Sheets are pushed onto a cutting table over ball rollers on a thin steel deck. This part stands under the deck and takes the rollers' load down to the welded frame.

- Height from the frame's top to the deck's underside: 80 mm.
- Two rollers stand above each part, 42 and 161 mm behind the deck's front edge. Each has two M5 screws, 56 mm apart across the machine, which pass through a 1.5 mm flange and the 3 mm deck.
- Load: 60 kg on each roller.
- The deck's folded rims leave 232 mm from front to rear, starting 3 mm behind the front edge.
- The parts stand 388 mm apart. Midway between some of them, a 60 mm wide bracket must stay free.
- Six per machine, 1200 a year.

The part is a spacer 80 mm high that must also hold threads. A length of 100 x 80 x 5 steel tube does both as it comes, so it is sawn to 210 mm and welded to the frame with the rest of the bed.

The 80 mm side stands upright and sets the deck's height without machining. The 100 mm width takes the 56 mm screw spacing and leaves 22 mm from each hole's centre to the edge. The 210 mm length reaches under both rollers and fits between the deck's rims.

The wall follows from the screws. An M5 x 10 loses 4.5 mm in flange and deck, and 5.5 mm is left for the tube. A 5 mm wall gives six turns of thread, so no nuts are needed inside the closed deck. The four threads are cut together with the bed's others. Under 1.2 kN the tube is hardly stressed.

CAD program (build123d, mm):

```python
"""Front bearer, drawn about its centre, which lies 119 behind the deck's front edge and 40 above the frame's top; y points to the rear."""

from functools import cache
from build123d import *

UP = (0, 0, 1)
RIGHT = (1, 0, 0)
REAR = (0, 1, 0)
SIDES = (-1, 1)
DECK_DEPTH = 238
ROLLER_EARS = 56
FRONT_ROLLER_Y = (42, 161)
FRONT_BEARER = (100, 80, 5)
FRONT_BEARER_L = 210


def aim(point, way):
    """A place whose z axis points along way."""
    return Plane(point, x_dir=REAR if way[0] else RIGHT, z_dir=way).location


def drilled(d, depth, spots, face=UP):
    """Holes from the spots, on a face that looks that way."""
    with Locations(*[aim(spot, face) for spot in spots]):
        Cylinder(d / 2, depth, align=(Align.CENTER, Align.CENTER, Align.MAX), mode=Mode.SUBTRACT)


def tube_section(width, height, wall):
    with BuildSketch() as shape:
        RectangleRounded(width, height, 2 * wall)
        RectangleRounded(width - 2 * wall, height - 2 * wall, wall, mode=Mode.SUBTRACT)
    return shape.sketch


@cache
def make_front_bearer():
    middle = DECK_DEPTH / 2
    with BuildPart() as bearer:
        with BuildSketch(Plane.XZ):
            add(tube_section(*FRONT_BEARER))
        extrude(amount=FRONT_BEARER_L / 2, both=True)
        drilled(5, FRONT_BEARER[2], [(s * ROLLER_EARS / 2, y - middle, FRONT_BEARER[1] / 2) for s in SIDES for y in FRONT_ROLLER_Y])
    return bearer.part


result = make_front_bearer()
```
